- A rubber lip turns against the end of a robot joint's painted aluminium housing. This part gives the lip a smooth track and keeps it off the metal.
- Datum: the housing's end face, 97 mm outside, with a 90 mm bore that has a 0.4 mm chamfer.
- The lip's tip runs between 95.5 and 97.2 mm diameter. Left free, it would stand 0.8 mm from the datum. It needs 0.4 mm of squeeze, and that pressure is all that pushes on this part.
- Inside, a hub of 73.4 mm turns. A bearing begins 7 mm down the bore. The heads of its twelve M3 screws, 5.5 mm across on an 84 mm circle, stand 3 mm out of it, so the bore is free for 4 mm.
- Speed 178°/s, both ways. Dust and splashes.
- It can be put in before the turning flange goes on.
- 3,000 a year.

The lip needs a low-friction face that stays put without fasteners. Acetal slides well against rubber, and the speed is low: 3.1 rad/s x 48 mm = 0.15 m/s. The ring is injection moulded in one closed piece, so the lip meets no joint. It can be closed because it goes in before the flange.

Its section is an L. The flat leg is 1.2 mm thick, which is the 0.8 mm gap plus the 0.4 mm squeeze. It is 97.2 mm across and so covers the lip's whole track when centred. Pushed aside by its 0.2 mm of play, it still carries 0.65 mm of the lip's 0.85 mm.

The other leg reaches 2.5 mm into the housing's bore. At 89.6 mm outside it has 0.2 mm of play all round, enough to centre the ring without pinching it. The 86 mm bore stays well clear of the turning hub. Inside, 1.5° of draft frees the ring from its mould, and a chamfer leads the collar in.

The lip's pressure alone can't keep the ring from turning. It is the same on both the ring's faces, but even on acetal dry rubber drags with a friction of about 0.5, while acetal holds on paint with about 0.25. A plain ring would go round with the lip and rub the housing's paint. So the collar has one tab, 15 mm wide and 3 mm longer than the rest, that stands between two of the bearing's screw heads. It reaches 5.5 mm down the bore: 1.5 mm past the tops of the heads, and 1.5 mm short of the bearing. With about 1.2 mm free on either side it goes in easily, and when the joint reverses, the ring shifts only about 3 mm on the paint.

The model, in OpenSCAD:

```openscad
/* Large sliding ring. A closed ring, centred in the housing's mouth; the band's lip slides on it and presses it against the housing's end.
z = 0 is the face that the lip runs on; the housing's end face lies at z = 1.2, and +z runs into its bore.
The tab is on +x, midway between two of the bearing's screw heads. */

$fn = 240;
eps = 1;

LEAD_IN = 0.4;
DRAFT = 1.5;

neck = 48.5;  // output end and branch
out = 67.5;  // to the output face
mouth = 56.5;  // to the housing's output end
lip = 4;  // keyhole rim of a flange
race = 45;  // crossed roller bearing, outside

WASHER = 0.8;  // hard, and captive under each head: thick
SPANNER_LANE = 5;  // an open spanner of 7, and 1 to spare
RING_COLLAR = 2.5;
RING_WALL = 2;
RING_PLAY = 0.2;
RING_TAB = 3;  // beyond the collar, between two screw heads: it keeps the ring from turning with the lip
RING_TAB_W = 15;
RING_FILLET = 0.3;

band = lip + WASHER + SPANNER_LANE;  // from a coupling's face to the far side of the spanner's lane
w = out - mouth - band;  // what the spanner's lane leaves of the turning gap
bore = race - RING_WALL;
seat = race - RING_PLAY;
top = w + RING_COLLAR;
tip = top + RING_TAB;

function lean(depth, angle = DRAFT) = depth * tan(angle);

module ring() {
    rotate_extrude()
        polygon(concat(
            [[bore, 0], [neck + 0.1, 0], [neck + 0.1, w]],
            [for (i = [0:6])
                [seat + RING_FILLET, w + RING_FILLET]
                    + RING_FILLET * [cos(270 - 15 * i), sin(270 - 15 * i)]],
            [[seat, tip - LEAD_IN], [seat - LEAD_IN, tip], [bore + lean(tip), tip]]
        ));
}

// cuts the collar to its length and chamfers it, all but the tab
module collar_cut() {
    difference() {
        rotate_extrude()
            polygon([
                [bore - eps, top],
                [seat - LEAD_IN, top],
                [seat + eps, top - LEAD_IN - eps],
                [seat + eps, tip + eps],
                [bore - eps, tip + eps]
            ]);
        translate([seat, 0, top])
            cube([20, RING_TAB_W, 20], center = true);
    }
}

difference() {
    ring();
    collar_cut();
}
```
